- One mount is to serve four stepper motors in a laboratory instrument: three belt drives and one screw lift.
- The motor is 42 mm square, with a centring boss 22 mm across and 2 mm high, and four M3 threads on a 31 mm square.
- Datum: the shaft's axis. Every place offers two M4 threads or spacers, 34 mm to either side of it on one line.
- On the belt drives a pulley with 51 mm flanges turns between those two points. Spacers there are 8 mm in diameter.
- On the lift, an upright stands 25 mm from the axis, square to that line.
- Belt pull is about 0.5 N·m / 23.9 mm = 21 N. The lift's screw pushes along the shaft with up to 470 N.
- Instruments built: 150 a year, so 600 mounts.

Four places share one hole pattern, so a single flat plate replaces four brackets. It is laser-cut from 5 mm 6061-T6, its small holes are made in a jig, and it is tumbled and anodised.

The lift sets the strength. Its 470 N enters through the motor screws, 15.5 mm from the axis, and leaves at the fixings, 34 mm out. The plate is weakest across the middle, where the 22.5 mm boss hole leaves 19.5 mm of the width: 235 × 18.5 / (19.5 × 5² / 6) = 54 MPa. That is a small part of what the alloy bears, and the belt drives load it far less.

The width is 42 mm, the same as the motor, which leaves 4 mm to the upright beside the lift. The length is 80 mm, so 6 mm remains beyond each fixing's centre. The boss hole has 0.5 mm of play on the diameter. All holes are plain, as the threads are in the motor and in what the mount is screwed to.

CAD program (CadQuery, mm):

```python
"""Motor mount."""

import cadquery as cq

CLEAR = {3: 3.4, 4: 4.5}
MOTOR_SCREWS = (31, 31, 2, 2)
MOUNT_SCREWS = (68, 1, 2, 1)

plate = cq.Workplane("XY").rect(80, 42).extrude(5).edges("|Z").fillet(4)

# NEMA 17
motor_seat = (
    plate.faces(">Z").workplane(origin=(0, 0, 0))
    .hole(22.5)
    .rarray(*MOTOR_SCREWS)
    .hole(CLEAR[3])
)

result = (
    motor_seat.faces(">Z").workplane(origin=(0, 0, 0))
    .rarray(*MOUNT_SCREWS)
    .hole(CLEAR[4])
)
```
